- Welding wire leaves its spool on a robot and enters a conduit here. Wire and conduit fitting are at welding voltage; the bracket is earthed. This part carries the fitting and keeps the two apart.
- Bracket: steel, 6 mm thick, with a 28.5 mm hole (datum: its axis) and an M5 thread 25 mm to each side. Its nearest edge is 34 mm from the axis.
- Fitting: brass, M20 x 1.5, thread 10 mm long, 24 mm across its flats, 27.7 mm across its corners and 27 mm across its body from 6 mm up, on the side away from the spool.
- Wire: 1.2 mm, bare, arriving from the spool at a changing angle, 18 to 30° off the axis.
- The conduit swings with the arm and tugs at the fitting.
- Spatter and dust, 40 °C.
- 400 each year.

The job is insulation with some strength and a surface that wire slides on. Acetal does all three and turns cleanly from rod, so no tool is needed.

A 64 mm flange, 12 mm thick, lies on the bracket. Two M5 screws pass through it on a 50 mm pitch and touch only plastic and bracket. Their heads begin 20.7 mm from the axis and the fitting's corners end at 13.9 mm, so nearly 7 mm of plastic surface lies between live brass and earthed screw. The fitting's round body passes the heads with 7 mm of air.

The M20 thread is 12.5 mm deep for the fitting's 10 mm. A 28 mm nose goes through the bracket's hole and stands 10 mm out on the spool side, which keeps the bare wire away from the steel edge.

The bore is 10 mm. Its mouth opens to 20 mm on a 45° slope, which leads the wire's end in. In running, the wire leans only 18 to 30°, so it misses the slope and rubs at its foot, 5 mm in, where it would saw a groove into a sharp corner. That corner is therefore rounded to a 5 mm radius. The round turns through all 45° between bore and slope, so the wire meets it at a tangent at every lean.

CAD program (CadQuery, mm):

```python
"""Conduit insulator."""

import math
import cadquery as cq

DRILL_POINT = 140
CLEARANCE = 5.5  # for the M5 screws

CONDUIT_THREAD, THREAD_PITCH, THREAD_DEPTH = 20, 1.5, 12.5
INLET_NOSE, INLET_FLANGE, INLET_PITCH = (28, 16), (64, 12), 50  # the wire is live: it enters the conduit through a plastic block, whose screws touch only the bracket
INLET_LENGTH = INLET_NOSE[1] + INLET_FLANGE[1]
INLET_BORE = 10
INLET_FLARE = 5
INLET_CHAMFER = 1
INLET_ROUND = 5  # radius where the mouth's slope meets the bore: the leaning wire slides on it

nose, flange, bore, c = INLET_NOSE[0] / 2, INLET_FLANGE[0] / 2, INLET_BORE / 2, INLET_CHAMFER

insulator = (
    cq.Workplane("XZ")
    .polyline([
        (bore + INLET_FLARE, 0),
        (nose - c, 0),
        (nose, c),
        (nose, INLET_NOSE[1]),
        (flange - c, INLET_NOSE[1]),
        (flange, INLET_NOSE[1] + c),
        (flange, INLET_LENGTH - c),
        (flange - c, INLET_LENGTH),
        (bore, INLET_LENGTH),
        (bore, INLET_FLARE),
    ])
    .close()
    .revolve(360, (0, 0, 0), (0, 1, 0))
    .edges(cq.selectors.NearestToPointSelector((0, 0, INLET_FLARE)))
    .fillet(INLET_ROUND)
)

# thread for the conduit fitting
core = (CONDUIT_THREAD - THREAD_PITCH) / 2
thread_end = INLET_LENGTH - THREAD_DEPTH
drill_end = thread_end - 3 * THREAD_PITCH  # full-diameter depth of the tapped hole's drill
point = core * math.tan(math.radians(90 - DRILL_POINT / 2))
thread = (
    cq.Workplane("XZ")
    .polyline([
        (0, INLET_LENGTH),
        (CONDUIT_THREAD / 2, INLET_LENGTH),
        (CONDUIT_THREAD / 2, thread_end),
        (core, thread_end),
        (core, drill_end),
        (0, drill_end - point),
    ])
    .close()
    .revolve(360, (0, 0, 0), (0, 1, 0))
)

# conduit insulator holes
result = (
    insulator.cut(thread)
    .faces(">Z")
    .workplane(origin=(0, 0, INLET_LENGTH))
    .rarray(INLET_PITCH, 1, 2, 1)
    .hole(CLEARANCE)
)
```
